A laboratory instrument needs its right side covered, with a door latch built in. Datum: bench level, middle of the base's front; x right, y back, z up, in mm.
- It fills the side between base and top cover, z 16 to 184, from the front door's inner face (y = −3) to y = 418. Outer face at x = 172.5.
- Steel wall at x = 157.5, with M3 nuts at y = 60 and 374, z = 24.5. From z = 172 up, the steel top plate's flange lies over it, out to x = 158.7.
- The top cover's skirt has its inner face at x = 160. Two of its clips, 15 wide, hang down at x 160–161.7, y = 43 and 350.
- Latch housing: seats at x = 160, 2.2 tapping screws at y = 3, z = 77 and 124.
- Latch pad: 33 high about z = 100.5, y −2 to 45, reachable from outside. Its 3.6 trunnions, on an upright axis at x = 162, y = 26, lie in seats open outwards at z = ±18.5 from the pad's middle; the panel must close them.
- Hand loads; flame class V0; 1,500 a year.

Only two screws are available, both near the bottom, so the top edge has to hold itself. Two tongues, 30 wide and 1.1 thick, reach up behind the top cover's skirt; the screws hold the lower edge.

The panel is a shallow shell of PC-ABS V0, moulded with 2.5 walls, 1° draft and coves of half a wall inside. Screw bosses run right to the steel wall, so tightening can't bow the face. The heads sit 11.5 deep in 6.4 mm wells, with 3.5 of plastic under them.

A window at the front edge, 34.2 high, leaves 0.6 above and below the latch pad. Bosses beside it take the housing's screws. Two 1.8 ribs end 0.1 outside the trunnions and close their seats, so the latch needs no pin or clip.

Notches in the top wall, 17 wide, pass the clips. Low in the rear wall is a D-shaped opening.

The model, in build123d:

```python
"""Right panel."""

import math
from build123d import *

WIDTH, BAND_W, DEPTH, HEIGHT = 345, 325, 418, 200
SIDE, BAND = WIDTH / 2, BAND_W / 2
WALL, DRAFT, RIB_DRAFT = 2.5, 1, 0.6
COVE, SHUT_DRAFT = WALL / 2, 3  # the covers' inside corners, and the lean of edges at which a mould's halves shut on each other
PANEL_Z0 = 16
PANEL_Z1 = 184
PANEL_Y0 = -1.5
PANEL_IN = 159.9
EYE_X, EYE_Z = 168.5, (20, 27.7)
PANEL_LOW = PANEL_Z0 + 0.2
PANEL_SCREW_Z = 24.5
RIGHT_SCREWS = (60, 374)
PANEL_GATE = (BAND + 0.8, DEPTH / 2)
GATE_ROOM = 20
CLIPS = [(43, 186), (350, 180)]
CLIP_W = 8
CLIP_STRAP = 3.5
WALL_X = 157.5
CLEAR_M3 = 3.4
PILOT_22 = 1.8
LATCH_Z = 100.5
LATCH_AXIS = (162, 26)
LATCH_SCREWS = [(3, 124), (3, 77)]
LATCH_SEAT = 160
LATCH_H = 33
LATCH_Y = (-2, 45)
TRUNNION_D = 3.6
CUT = Mode.SUBTRACT
PLANES = {"x": (Plane.YZ, Vector(1, 0, 0)), "y": (Plane.XZ, Vector(0, 1, 0)), "z": (Plane.XY, Vector(0, 0, 1))}


def outline(points, inset=0):
    """A polygon sketch; a third number rounds that corner."""
    clockwise = sum(p[0] * q[1] - q[0] * p[1] for p, q in zip(points, [*points[1:], points[0]])) < 0
    with BuildSketch() as shape:
        Polygon(*[p[:2] for p in (points[::-1] if clockwise else points)], align=None)
        if inset:
            offset(amount=-inset, kind=Kind.INTERSECTION)
        for u, v, r in (p for p in points if len(p) == 3 and p[2] > inset):
            fillet(shape.vertices().sort_by_distance((u, v, 0))[0], r - inset)
    return shape.sketch


def raise_sketch(along, sketch, span, draft=0, mode=Mode.ADD, cove=0):
    """Extrudes a sketch from span[0] to span[1]; with draft it narrows on the way. cove rounds a pocket's corners and the edges of its floor."""
    plane, axis = PLANES[along]
    way = axis * math.copysign(1, span[1] - span[0])
    if cove:
        with BuildPart() as pocket:
            raise_sketch(along, sketch, span, draft)
            mouth = pocket.faces().sort_by(Axis((0, 0, 0), way))[0]
            fillet(pocket.edges() - mouth.edges(), cove)
        add(pocket.part, mode=mode)
        return
    faces = [Location(axis * span[0]) * (plane * face) for face in sketch.faces()]
    extrude([f if f.normal_at().dot(way) > 0 else -f for f in faces], amount=abs(span[1] - span[0]), taper=draft, mode=mode)


def prism(along, points, span, draft=0, mode=Mode.ADD, inset=0, cove=0):
    raise_sketch(along, outline(points, inset), span, draft, mode, cove)


def block(x, y, z, along="z", draft=0, mode=Mode.ADD, r=0, cove=0):
    spans = {"x": x, "y": y, "z": z}
    span = spans.pop(along)
    (u0, u1), (v0, v1) = (sorted(s) for s in spans.values())
    prism(along, [(u0, v0, r), (u1, v0, r), (u1, v1, r), (u0, v1, r)], span, draft, mode, cove=cove)


def rounds(along, centres, d, span, draft=0, mode=Mode.ADD):
    with BuildSketch() as circles:
        with Locations(*centres):
            Circle(d / 2)
    raise_sketch(along, circles.sketch, span, draft, mode)


def holes(along, centres, d, span, draft=0):
    rounds(along, centres, d, span, draft, CUT)


def shut_lean(height):
    return height * math.tan(math.radians(SHUT_DRAFT))


def about(middle, size):
    return middle - size / 2, middle + size / 2


def rear_eye(s, mode):
    """The D-shaped opening low in a side panel's rear wall."""
    with BuildPart() as eye:
        block((s * PANEL_IN, s * EYE_X), (DEPTH - WALL - 2, DEPTH + 2), EYE_Z, "x", SHUT_DRAFT)
        fillet(eye.edges().group_by(Axis((0, 0, 0), (s, 0, 0)))[-1].filter_by(Axis.Y), 3)
    add(eye.part, mode=mode)


def panel_front(x):
    """The panel's open front leans back towards its outer face."""
    return x, PANEL_Y0 + 0.2 - shut_lean(SIDE - abs(x))


def right_notches(mode):
    rear_eye(1, mode)
    for y, _ in CLIPS:  # the top cover's clips pass here
        block((PANEL_IN, BAND - 0.2), about(y, CLIP_W + 2 * CLIP_STRAP + 2), (PANEL_Z1 - WALL - 1, PANEL_Z1 + 1), "x", SHUT_DRAFT, mode)
    block((PANEL_IN, PANEL_GATE[0]), about(PANEL_GATE[1], GATE_ROOM), (-10, PANEL_LOW + WALL + 1), "x", SHUT_DRAFT, mode)  # sets the gate clear of the base


with BuildPart() as panel:
    block((PANEL_IN, SIDE), (PANEL_Y0 - 5, DEPTH), (PANEL_LOW, PANEL_Z1), "x", DRAFT)
    prism("z", [panel_front(PANEL_IN - 1), panel_front(SIDE + 1), (SIDE + 1, -10), (PANEL_IN - 1, -10)], (0, HEIGHT), mode=CUT)
    fillet(panel.edges().group_by(Axis.X)[1], 2)
    fillet(panel.edges().group_by(Axis.X)[-1], 1.2)
    block((PANEL_IN, SIDE - WALL), (PANEL_Y0 - 5, DEPTH - WALL), (PANEL_LOW + WALL, PANEL_Z1 - WALL), "x", DRAFT, CUT, cove=COVE)
    right_notches(CUT)
    block((PANEL_GATE[0], SIDE - WALL), about(PANEL_GATE[1], GATE_ROOM - 4), (PANEL_LOW, PANEL_LOW + 1), "x", DRAFT)  # the gate is trimmed on this pad
    for y in (120, 300):  # tongues go behind the top cover's skirt
        block((PANEL_IN, PANEL_IN - 1.1), about(y, 30), (PANEL_Z1 - WALL, PANEL_Z1 + 3), "x")
    screws = [(y, PANEL_SCREW_Z) for y in RIGHT_SCREWS]
    rounds("x", screws, 9.6, (SIDE - WALL, WALL_X), DRAFT)
    holes("x", screws, 6.4, (SIDE, WALL_X + WALL + 1), DRAFT)
    holes("x", screws, CLEAR_M3, (SIDE, WALL_X))
    rounds("x", LATCH_SCREWS, 5, (SIDE - WALL, LATCH_SEAT), DRAFT)
    holes("x", LATCH_SCREWS, PILOT_22, (LATCH_SEAT, SIDE - WALL - 1.5), 0.5)
    block((SIDE - WALL - 1, SIDE + 1), (PANEL_Y0 - 1, LATCH_Y[1] + 1.5), about(LATCH_Z, LATCH_H + 1.2), mode=CUT)
    for z in about(LATCH_Z, LATCH_H + 4):  # these close the seats of the latch's trunnions
        block((SIDE - WALL, LATCH_AXIS[0] + TRUNNION_D / 2 + 0.1), about(LATCH_AXIS[1], 9), about(z, 1.8), "x", RIB_DRAFT)

result = panel.part
```
